The moving part of a pump valve is still open. It must shut against 83 bar, lift 8 mm and repeat that 650 times a minute in fresh water at up to 50 °C.

Heights are from the bottom of the seat. The seat has a 36 mm bore and a 45° cone from 36 mm diameter at 12 mm to 40 mm at 14 mm. Over it stands a plastic cage, 43 mm inside. The cage has a central guide hole from 28 to 44 mm height, 10.9 mm wide at the bottom and narrowing to 10.6 mm. The boss round that hole, 15.6 mm across, is the stop at 28 mm. The closing spring is 29 mm outside and 25.4 mm inside; it fills the height from 17 to 39 mm when the valve is shut. Supply 1,800 pieces yearly.

I turn the poppet in one piece from stainless steel 316: a disc, a spring spigot and a guide stem.

The disc's 45° cone runs from 35 to 41 mm diameter. It overlaps the seat's face by 0.5 mm at each edge, so small errors in the diameters still leave the full band covered. Off centre, the cone would touch on one side only and leak; the stem's play of at least 0.3 mm a side in the guide lets the cone centre itself as it shuts. The disc is 5.5 mm thick. Treated as a plain plate of that thickness, it bends at about 1.24 × 8.3 × 19² / 5.5² = 120 MPa; the spigot makes the middle stiffer.

The spigot is 24.6 mm across and centres the spring with 0.4 mm of play a side. Its top is at 20 mm, so it meets the stop after exactly 8 mm.

The 10 mm stem ends at 46 mm. Even when shut it passes right through the guide, which keeps the poppet upright over the whole lift.

The model, in FreeCAD:

```python
"""Poppet."""

import FreeCAD as App
import Part
from FreeCAD import Vector

THROAT_D = 36
SEAT_H = 14
SEAT_CONE = 2
POPPET_D = 41
POPPET_TOP = 17
SPIGOT_H = 3
STEM_D = 10
STEM_TOP = 46
VALVE_SPRING = (1.8, 29, 22)  # wire, outside, fitted

low, spigot = THROAT_D / 2 - 0.5, VALVE_SPRING[1] / 2 - VALVE_SPRING[0] - 0.4
base = SEAT_H - SEAT_CONE - 0.5

profile = Part.makePolygon([
    Vector(0, 0, base),
    Vector(low, 0, base),
    Vector(POPPET_D / 2, 0, base + POPPET_D / 2 - low),
    Vector(POPPET_D / 2, 0, POPPET_TOP),
    Vector(spigot, 0, POPPET_TOP),
    Vector(spigot, 0, POPPET_TOP + SPIGOT_H),
    Vector(STEM_D / 2, 0, POPPET_TOP + SPIGOT_H),
    Vector(STEM_D / 2, 0, STEM_TOP - 1),
    Vector(STEM_D / 2 - 1, 0, STEM_TOP),
    Vector(0, 0, STEM_TOP),
    Vector(0, 0, base),
])

result = Part.Face(profile).revolve(Vector(0, 0, 0), Vector(0, 0, 1), 360)
Part.show(result)
```
